- The back of a passenger seat in a submersible cabin: it carries the cushions and anchors a five-point harness.
- Datum: the middle of its lower edge, u measured up the back.
- Two upright steel side plates, 414 mm apart inside, meet its edges up to u = 546.
- The back leans 16.5 degrees from upright to u = 661, then 13.3 degrees for a head cushion 200 mm wide and about 180 mm high.
- Harness bolts, M8: at u = 585, 75 mm each side of the middle; at u = 62, in the middle and 92 mm each side.
- Loads: 1 kN forward on each shoulder bolt; 200 N on the head cushion's middle.
- Damp, salty air.
- Nine a year.

Two flat faces at slightly different angles make one sheet with one bend. I cut it from 3.04 mm S355 and fold it by 3 degrees at u = 661, which sets the head cushion's angle without a separate bracket. Steel lets it be welded along both steel side plates.

The back is 414 mm wide, to fill the space between the sides. From u = 541 to 631 it narrows to 200 mm, the head cushion's width.

That neck is the weak section for the head. 200 N acts about 130 mm above it: 26,000 / 308 = 84 MPa. The shoulder bolts are the harder case. They sit 132 mm in from the side plates, so 1 kN on each bends the sheet crosswise. The side plates end 39 mm below the bolts, so without a rib only the sheet underneath could carry that across. About 125 mm of its height would share it and see 132,000 / 193 = 684 MPa, nearly twice the yield of 355 MPa. So I weld a rib, a 30 x 5 mm steel flat, 414 mm long, on edge across the rear face at u = 535, where its ends still meet the side plates' welds. The rib alone sees 132,000 / 750 = 176 MPa. The 50 mm of sheet between rib and bolts sees 50,000 / 231 = 216 MPa, if 150 mm of its width shares each bolt's pull. A pull test must still prove the back with its rib. The five harness holes are 9 mm, with lock nuts behind. Paint covers the steel after welding.

CAD program (CadQuery, mm):

```python
"""Seat back, drawn in the seat's frame: x forward, z up from the seat's foot. The middle of its lower front edge, where u = 0, lies at (-237, 0, 206)."""

import math
import cadquery as cq

PORT = 1
STARBOARD = -1
SIDES = (PORT, STARBOARD)
SEAT_HALF = 207
SEAT_T = 3.04
SEAT_BACK = [(-237, 206), (-425, 840), (-470, 1030)]
BEND_RADIUS = 4
HEAD_HALF = 100
HARNESS_ANCHORS = [(585, 75), (585, -75), (62, 92), (62, -92), (62, 0)]
RIB = (535, 30, 5)  # u of its middle, depth and thickness
CLEAR = {8: 9}

# The section runs along the front face, with the metal behind it
foot, bend, top = [cq.Vector(x, z) for x, z in SEAT_BACK]
lower, upper = (bend - foot).normalized(), (top - bend).normalized()
setback = BEND_RADIUS * math.tan(lower.getAngle(upper) / 2)
front = [foot, bend - lower * setback, bend + upper * setback, top]
rear = [p + cq.Vector(0, 0, 1).cross(d) * SEAT_T for p, d in zip(front, (lower, lower, upper, upper))]
front, rear = [[(p.x, p.y) for p in row] for row in (front, rear)]

sheet = (
    cq.Workplane("XZ", origin=(0, SEAT_HALF, 0))
    .moveTo(*front[0])
    .lineTo(*front[1])
    .tangentArcPoint(front[2], relative=False)
    .lineTo(*front[3])
    .lineTo(*rear[3])
    .lineTo(*rear[2])
    .tangentArcPoint(rear[1], relative=False)
    .lineTo(*rear[0])
    .close()
    .extrude(2 * SEAT_HALF)
)

# On the front of the seat's back: x runs up it, and z forward
back = cq.Plane(
    origin=(foot.x, 0, foot.y),
    xDir=(lower.x, 0, lower.y),
    normal=(lower.y, 0, -lower.x),
)
length = math.dist(*SEAT_BACK[:2])

for side in SIDES:
    corner = (
        cq.Workplane(back)
        .polyline([
            (length - 120, side * SEAT_HALF),
            (length - 30, side * HEAD_HALF),
            (length + 400, side * HEAD_HALF),
            (length + 400, side * SEAT_HALF),
        ])
        .close()
        .extrude(90, both=True)
    )
    sheet = sheet.cut(corner)

# Clearance holes after ISO 273
holes = cq.Workplane(back).pushPoints(HARNESS_ANCHORS).circle(CLEAR[8] / 2).extrude(10, both=True)
sheet = sheet.cut(holes)

# A flat, welded on edge across the rear face, carries the shoulder bolts' pull to the side plates
u, deep, t = RIB
rib = (
    cq.Workplane(back)
    .workplane(offset=-SEAT_T - deep)
    .center(u, 0)
    .rect(t, 2 * SEAT_HALF)
    .extrude(deep)
)

result = sheet.union(rib)
```
